- Swinging leg of a webcam's screen clip, also its desk foot and tripod mount. Datum: hinge axis, leg folded forward.
- Hinge: two coiled pins (ISO 8751, hole 2.0) lie 5.5 to 15.5 each side of the middle and stay fixed in the leg. Each eye runs out to the leg's side at 17.5. The mating block is 20 wide, radius 2.9.
- Folded, it meets rubber strips 2.9 above the axis. The desk is 3.3 below.
- At 120° open it stops on the block's ledge, 1.1 to 2.9 behind the axis and 10.7 wide, with 0.7 N m.
- Its tip must reach screen backs 8.7 to 32.7 ahead; folded, it stays within 38.7.
- It carries a brass insert (8.6, flange 9.8 × 0.8 on top) 31.1 ahead, two sole strips 5.2 × 34 × 1 centred 18.6 ahead and 13.85 aside, and a 1 mm rubber band, 19 wide, round its tip.
- 100,000 a year.

The leg is a flat bar, 35 wide and 5.8 thick: the height between desk and strips, less 0.4 for feet. It is moulded in PC-ABS with the parting line at mid-height, and two slides core the eyes.

The tip lies 38.0 ahead of the axis, and the rubber stands 0.4 proud of it, so rubber meets the screen first.

A window between two prongs saves material. The bridge behind it carries a tongue 10 wide for the stop. At a mean lever of 2 mm, 0.7 N m becomes 350 N on 10 × 1.8 mm, or 19 MPa.

Eight pockets, 4.3 deep, core the prongs from below. They leave a 1.5 top and side walls of about 1.7, and the sole strips hide them. Those strips sit in recesses 0.6 deep and stand 0.4 proud as feet. Two more pockets, beside the insert, are round, to leave more material where the tripod pulls.

The model, in CadQuery:

```python
"""Leg, folded forward. x runs across, y to the rear and z up from the desk; the hinge axis, the brief's datum, lies at y = 28.6, z = 3.3."""

import math
import cadquery as cq

FIT = 0.1  # play round the rubber band in its recess
PRESS = 0.08  # oversize of a knurled seat; the knurl's crests stand 0.3 over it and are not drawn
CLIP_W, CLIP_L, CLIP_FRONT = 35.0, 45.0, -13.4
CLIP_REAR = CLIP_FRONT + CLIP_L
LEG_T = 5.8
KNUCKLE_W = 20.0
RUBBER_T = 1.0
LEG_Z = 0.4
PLAY = 0.2
LEG_TOP = LEG_Z + LEG_T
HINGE = (CLIP_REAR - 0.1 - LEG_T / 2, LEG_Z + LEG_T / 2)  # y, z
OPEN = 120
LEG_TIP = -9.4
LEG_ROUND = 2.2
LEG_WINDOW = (4.0, 21.6)  # from and to in y, between the leg's two prongs; the bridge behind it carries the stop
WALL = 1.5
SKIRT_T = 1.8
TONGUE_W = 10.0
EYE_D = 2.0
RAIL_X = (CLIP_W + KNUCKLE_W) / 4 + PLAY / 2
RAIL_PAD = (5.2, 34.0)
SOLE_Y = 10.0
CORE_W, CORE_PITCH, CORE_Y = 3.8, 7.5, 8.0  # four pockets above each sole strip
TIP_CORE_X = 8.2  # two more beside the tripod insert, round, since this bridge bears the pull of the tripod's screw
GRIP_W, GRIP_PROUD, GRIP_FOOT, GRIP_END = 19.0, 0.4, 3.5, -5.6  # the pad wraps the leg's tip, from that z to that y
INSERT_D, INSERT_FLANGE, INSERT_Y = 8.6, (9.8, 0.8), -2.5


def eyes(axis, inner, outer):
    """The two bores of a hinge, from |x| = inner to outer, with a lead-in at the outer end and a clear way to it."""
    r = EYE_D / 2
    return (
        cq.Workplane("XY", origin=(0, *axis))
        .polyline([
            (inner, 0),
            (inner, r),
            (outer - 0.3, r),
            (outer, r + 0.15),
            (outer + CLIP_W, r + 0.15),
            (outer + CLIP_W, 0),
        ])
        .close()
        .revolve(360, (0, 0), (1, 0))
        .mirror("YZ", union=True)
    )


def leg_eyes():
    return eyes(HINGE, KNUCKLE_W / 2, CLIP_W / 2)


def strip_pockets(z, depth):
    """Two rows of pockets that core out the prongs from below, above the sole strips."""
    pockets = (
        cq.Sketch()
        .rarray(2 * RAIL_X, CORE_PITCH, 2, 4)
        .rect(CORE_W, CORE_PITCH - 1.4)
        .reset()
        .vertices()
        .fillet(0.8)
    )
    return cq.Workplane("XY", origin=(0, CORE_Y, z)).placeSketch(pockets).extrude(depth, taper=1)


def leg_side(grown=0.0):
    """The leg's side view, grown all round."""
    y, z = HINGE
    return (
        cq.Sketch()
        .push([((LEG_TIP + y + LEG_T / 2) / 2, z)])
        .rect(y + LEG_T / 2 - LEG_TIP + 2 * grown, LEG_T + 2 * grown)
        .reset()
        .vertices()
        .fillet(LEG_ROUND + grown)
    )


def tip_wrap(play=0.0):
    """The band of rubber round the leg's tip; with play, its recess."""
    outer = cq.Workplane("YZ").placeSketch(leg_side(GRIP_PROUD)).extrude(GRIP_W / 2 + play, both=True)
    inner = cq.Workplane("YZ").placeSketch(leg_side(GRIP_PROUD - RUBBER_T)).extrude(GRIP_W, both=True)
    reach = cq.Workplane("XY", origin=(0, GRIP_END + play - LEG_T, GRIP_FOOT - play)).box(
        2 * GRIP_W, 2 * LEG_T, LEG_T, centered=(True, True, False)
    )
    return outer.cut(inner).intersect(reach)


def make_leg():
    (y, z), notch = HINGE, LEG_T / 2 + 0.3

    # upper half, its ends drafted by 2 degrees
    lean = LEG_T * math.tan(math.radians(2))
    upper = (
        cq.Workplane("XZ")
        .polyline([
            (-CLIP_W / 2, z),
            (CLIP_W / 2, z),
            (CLIP_W / 2 - lean, z + LEG_T),
            (-CLIP_W / 2 + lean, z + LEG_T),
        ])
        .close()
        .extrude(CLIP_L, both=True)
    )
    leg = (
        cq.Workplane("YZ")
        .placeSketch(leg_side())
        .extrude(CLIP_W, both=True)
        .intersect(upper)
        .edges()
        .filter(lambda e: abs(e.Center().x) > CLIP_W / 2 - 1 and e.Center().z > z + 0.1)
        .fillet(0.5)
    )
    window = (
        cq.Sketch()
        .rect(KNUCKLE_W + 2 * PLAY, LEG_WINDOW[1] - LEG_WINDOW[0])
        .vertices()
        .fillet(2.5)
    )
    leg = leg.cut(
        cq.Workplane("XY", origin=(0, sum(LEG_WINDOW) / 2, z)).placeSketch(window).extrude(LEG_T, taper=-2)
    )
    leg = leg.mirror("XY", (0, 0, z), union=True)
    leg = leg.cut(
        cq.Workplane("XY", origin=(0, y - notch, z)).box(
            KNUCKLE_W + 2 * PLAY, 2 * LEG_T, LEG_T, centered=(True, False, True)
        )
    )

    # the tongue that ends the opening
    turn = math.radians(-OPEN)
    near, far = ((r * math.cos(turn), r * math.sin(turn)) for r in (LEG_T / 2 - SKIRT_T, notch))
    leg = leg.union(
        cq.Workplane("YZ", origin=(0, y, z))
        .polyline([(-notch, 1.5), (-notch, far[1]), far, near, (near[0], 0.5), (-1.6, 1.5)])
        .close()
        .extrude(TONGUE_W / 2, both=True)
    )

    strips = (
        cq.Sketch()
        .push([(-RAIL_X, SOLE_Y), (RAIL_X, SOLE_Y)])
        .rect(RAIL_PAD[0] + 0.2, RAIL_PAD[1] + 0.2)
        .reset()
        .vertices()
        .fillet(1.1)
    )
    leg = leg.cut(cq.Workplane("XY", origin=(0, 0, LEG_Z)).placeSketch(strips).extrude(RUBBER_T - LEG_Z))
    leg = leg.cut(strip_pockets(LEG_Z, LEG_T - WALL))
    leg = leg.cut(
        cq.Workplane("XY", origin=(0, 0, LEG_Z))
        .pushPoints([(-TIP_CORE_X, INSERT_Y), (TIP_CORE_X, INSERT_Y)])
        .circle(CORE_W / 2)
        .extrude(LEG_T - WALL, taper=1)
    )
    leg = leg.cut(tip_wrap(FIT))
    leg = (
        leg.copyWorkplane(cq.Workplane("XY", origin=(0, 0, LEG_TOP)))
        .pushPoints([(0, INSERT_Y)])
        .cboreHole(INSERT_D - PRESS, INSERT_FLANGE[0] + 0.2, INSERT_FLANGE[1])
    )
    return leg.cut(leg_eyes())


result = make_leg()
```
